This is the front skin and control panel of a benchtop machine, between its deck and the underside of its base. Heights are from the bench, x from the machine's middle.

- Closes a front 1,000 mm wide from height 26 to 140. An end cover is screwed on at each side.
- May stand up to 80 mm forward of the base.
- Push buttons with 16 mm bodies at x = 225, 286 and 408; a 22 mm emergency stop, 38 mm deep behind the panel, at x = 347. A standing operator must see and strike them.
- Two snap-in rocker switches, openings 27 x 21 mm, at x = 268 and 345, height 57.
- A D-sub socket, opening 20 x 11.4 mm, at x = -357, height 57, with M3 screws 25 mm apart.
- Takes a hand's blow on the stop, say 150 N.
- Needs an earth point reachable from behind.
- 200 a year.

The section is the same over the whole metre, and the end covers need something to screw into. An extrusion in 6063-T6 gives skin and screw bosses at once; 200 m a year carries the die.

The skin is 3 mm thick and open at the back, so the switches, put in from the front, get their nuts and wires from behind. Its upper part slopes at about 28° to the horizontal, facing a standing operator. Between its rounded corners the slope is flat for 44 mm, which seats the stop's 34 mm collar. Below it the front face is upright for the rockers and the socket, and stands 7 mm behind the nose.

Three 11 mm square ribs run the full length. Each takes an M4 thread 9 mm deep at either end. The lowest also has an M4 earth thread, 8 mm deep, facing back. The 3 mm front wall carries the socket's M3 threads directly.

Openings are cut after sawing: 16.5 mm for the buttons, 22.5 mm for the stop.

The part in FreeCAD (millimetres):

```python
"""Fascia."""

import math
import FreeCAD as App
import Part
from FreeCAD import Vector

UP = Vector(0, 0, 1)
FRONT = Vector(0, -1, 0)
BACK = Vector(0, 1, 0)
LEFT = Vector(-1, 0, 0)
RIGHT = Vector(1, 0, 0)


def both(width, middle=0):
    return middle - width / 2, middle + width / 2


PITCH = {3: 0.5, 4: 0.7, 5: 0.8, 6: 1, 8: 1.25}  # ISO metric coarse
DRILL_POINT = 0.3
DSUB_SCREWS = both(25)
BASE_W = 1000
BASE_Z = 26
DECK_Z = 140
FASCIA = [(0, DECK_Z), (-20, DECK_Z), (-62, 118), (-62, 97), (-55, 91), (-55, BASE_Z), (0, BASE_Z)]
FASCIA_T, FASCIA_RIB, FASCIA_PORTS = 3, 11, [(-47, 34), (-54, 103), (-11, 132)]
FASCIA_FACE = FASCIA[5][0]
SLOPE = math.degrees(math.atan2(FASCIA[1][1] - FASCIA[2][1], FASCIA[1][0] - FASCIA[2][0]))
ON_SLOPE = (App.Placement(Vector(0, *FASCIA[1]), App.Rotation(Vector(1, 0, 0), SLOPE))
            * App.Placement(Vector(0, -25, 0), App.Rotation()))
CONTROL_X = [225 + 61 * k for k in range(4)]  # reset, purge, stop, start
BUTTON_X, STOP_X, BUTTON_D, STOP_D = CONTROL_X[:2] + CONTROL_X[3:], CONTROL_X[2], 16, 22  # IEC 60947-5-1 bodies, in holes 0.5 over
ROCKER_X, ROCKER_HOLE, DSUB_X, DSUB_HOLE, SWITCH_Z = (268, 345), (27, 21), -357, (20, 11.4), 57
FASCIA_EARTH = (310, FASCIA_PORTS[0][0] + FASCIA_RIB / 2, FASCIA_PORTS[0][1])


def bore(points, way, d, depth, point=False):
    tools = []
    for p in points:
        start = Vector(*p)
        tools.append(Part.makeCylinder(d / 2, depth, start, way * -1))
        if point:
            tools.append(Part.makeCone(d / 2, 0, DRILL_POINT * d, start - way * depth, way * -1))
    return tools


def tapped(points, way, m, depth, blind=True):
    tools = bore(points, way, m, depth)
    if blind:
        tools += bore(points, way, round(m - PITCH[m] + 0.01, 1), depth + 2 * PITCH[m], point=True)
    return tools


def window(x, size):
    """A rounded opening through the front wall."""
    w, h = size
    box = Part.makeBox(w, FASCIA_T + 1, h, Vector(x - w / 2, FASCIA_FACE, SWITCH_Z - h / 2))
    return box.makeFillet(2.5, [e for e in box.Edges if e.BoundBox.YLength > FASCIA_T])


def fascia_outline(radius=4):
    corners = [Vector(-BASE_W / 2, y, z) for y, z in FASCIA]
    edges, points = [], []
    for k, corner in enumerate(corners):
        if corner.y == 0:
            points.append((corner, corner))
            continue
        a = (corners[k - 1] - corner).normalize()
        b = (corners[(k + 1) % len(corners)] - corner).normalize()
        half = a.getAngle(b) / 2
        reach = radius / math.tan(half)
        start, end = corner + a * reach, corner + b * reach
        middle = corner + (a + b).normalize() * (radius / math.sin(half) - radius)
        points.append((start, end))
        edges.append((k, Part.Arc(start, middle, end).toShape()))
    arcs = dict(edges)
    path = []
    for k in range(len(points)):
        if k in arcs:
            path.append(arcs[k])
        path.append(Part.LineSegment(points[k][1], points[(k + 1) % len(points)][0]).toShape())
    return Part.Face(Part.Wire(path))


skin = fascia_outline()
room = skin.makeOffset2D(-FASCIA_T)
along = Vector(BASE_W, 0, 0)
opening = Part.makeBox(BASE_W, FASCIA_T + 1, DECK_Z - BASE_Z - 2 * FASCIA_T,
                       Vector(-BASE_W / 2, -FASCIA_T - 1, BASE_Z + FASCIA_T))
fascia = skin.extrude(along).cut(room.extrude(along)).cut(opening)

# screw ribs
ribs = [Part.makeBox(BASE_W, FASCIA_RIB, FASCIA_RIB,
                     Vector(-BASE_W / 2, y - FASCIA_RIB / 2, z - FASCIA_RIB / 2))
        for y, z in FASCIA_PORTS]
fascia = fascia.multiFuse(ribs).removeSplitter()

holes = [window(x, ROCKER_HOLE) for x in ROCKER_X]
holes.append(window(DSUB_X, DSUB_HOLE))
holes += tapped([(DSUB_X + x, FASCIA_FACE, SWITCH_Z) for x in DSUB_SCREWS], FRONT, 3, FASCIA_T + 1, blind=False)
holes += tapped([FASCIA_EARTH], BACK, 4, 8)
slope_up = ON_SLOPE.Rotation.multVec(UP)
holes += bore([ON_SLOPE.multVec(Vector(x, 0, 0)) for x in BUTTON_X], slope_up, BUTTON_D + 0.5, FASCIA_T + 1)
holes += bore([ON_SLOPE.multVec(Vector(STOP_X, 0, 0))], slope_up, STOP_D + 0.5, FASCIA_T + 1)
for x, way in zip(both(BASE_W), (LEFT, RIGHT)):
    holes += tapped([(x, y, z) for y, z in FASCIA_PORTS], way, 4, 9)

result = fascia.cut(holes).removeSplitter()
Part.show(result)
```
